- Job: floor of the chassis of a walk-behind lifting machine, and the base that its other chassis members stand on.
- Datum: steering axis, x forward, y from the centreline.
- Side walls stand on its edge. Their outer faces pass x/y 230/103, 484/290, 1150/290, 1190/260 and 1495/260, alike on both sides. A tail box 196 mm wide joins at x 223.
- Two upright spines, 12.7 mm thick and up to 180 mm high, run from x 229 to 1200 with inner faces 88.9 mm apart.
- A hollow column, 102 x 89 mm, stands at x 318. A cross wall stands at x 1200.
- Two 35 kg batteries stand outside the spines, from x 550 to 960.
- Load: about 10 kN m of lengthwise bending near x 490, shared with the spines.
- Rain gets in and must not stand in any bay; only the short pocket behind the column is roofed over.
- 40 a year.

The walls settle the outline, so what is left to choose is the plate and how water leaves it. I laser cut it flat from S355, which welds readily to the spines and column.

At 9.53 mm, floor and spines together have a second moment of about 35 million mm⁴. Under 10 kN m the floor sees roughly 14 MPa, so strength doesn't set the thickness. I want a stiff base for long fillet welds on one face, and its 50 kg lie low in the machine, where they do no harm.

The spines, column and cross wall divide the floor into bays, and each open one needs its own way out for water. Eight 16 mm holes do this. One lies inside the column's foot and one ahead of the cross wall. The other six lie in two rows at x 430 and 1100, between the spines and 150 mm to either side, clear of the batteries. The corners along the sides are rounded to 15 mm.

The part in OpenSCAD (millimetres):

```openscad
// Floor plate.

$fn = 96;

T10 = 9.53;
PLATE_BEND = 15;  // radius of the outline's corners along the sides
HALF_WIDE = 290;
NOSE_HALF = 260;
TAIL_HALF = 98;
REAR_X = 223;
NOSE_X = 1495;
WALL_PATH = [
    [REAR_X, TAIL_HALF],
    [484, HALF_WIDE, PLATE_BEND],
    [1150, HALF_WIDE, PLATE_BEND],
    [1190, NOSE_HALF, PLATE_BEND],
    [NOSE_X, NOSE_HALF]
];
DRAINS = [[318, 0], [430, 0], [430, -150], [430, 150], [1100, 0], [1100, -150], [1100, 150], [1340, 0]];
DRAIN_D = 16;
eps = 0.01;

function xy(c) = [c[0], c[1]];
function unit(v) = v / norm(v);

// Points of the arc of radius r that is tangent to both legs of a corner.
function bend(before, here, after, r, steps = 16) =
    let (
        back = unit(before - here),
        ahead = unit(after - here),
        half = acos(back * ahead) / 2,
        centre = here + unit(back + ahead) * r / sin(half),
        start = here + back * r / tan(half) - centre,
        from = atan2(start[1], start[0]),
        sweep = (180 - 2 * half) * sign(cross(ahead, back))
    )
    [for (i = [0 : steps]) let (a = from + sweep * i / steps) centre + r * [cos(a), sin(a)]];

// Lines and tangent arcs through the corners.
function chain(corners) = [
    for (k = [0 : len(corners) - 1])
        each len(corners[k]) == 2
            ? [corners[k]]
            : bend(xy(corners[k - 1]), xy(corners[k]), xy(corners[k + 1]), corners[k][2])
];

function both_sides(half) = concat(
    half,
    [for (k = [len(half) - 1 : -1 : 0]) [half[k][0], -half[k][1]]]
);

module holes(d, centres) {
    for (c = centres)
        translate([c[0], c[1], -eps])
            cylinder(d = d, h = T10 + 2 * eps);
}

difference() {
    linear_extrude(height = T10)
        polygon(both_sides(chain(WALL_PATH)));
    holes(DRAIN_D, DRAINS);
}
```
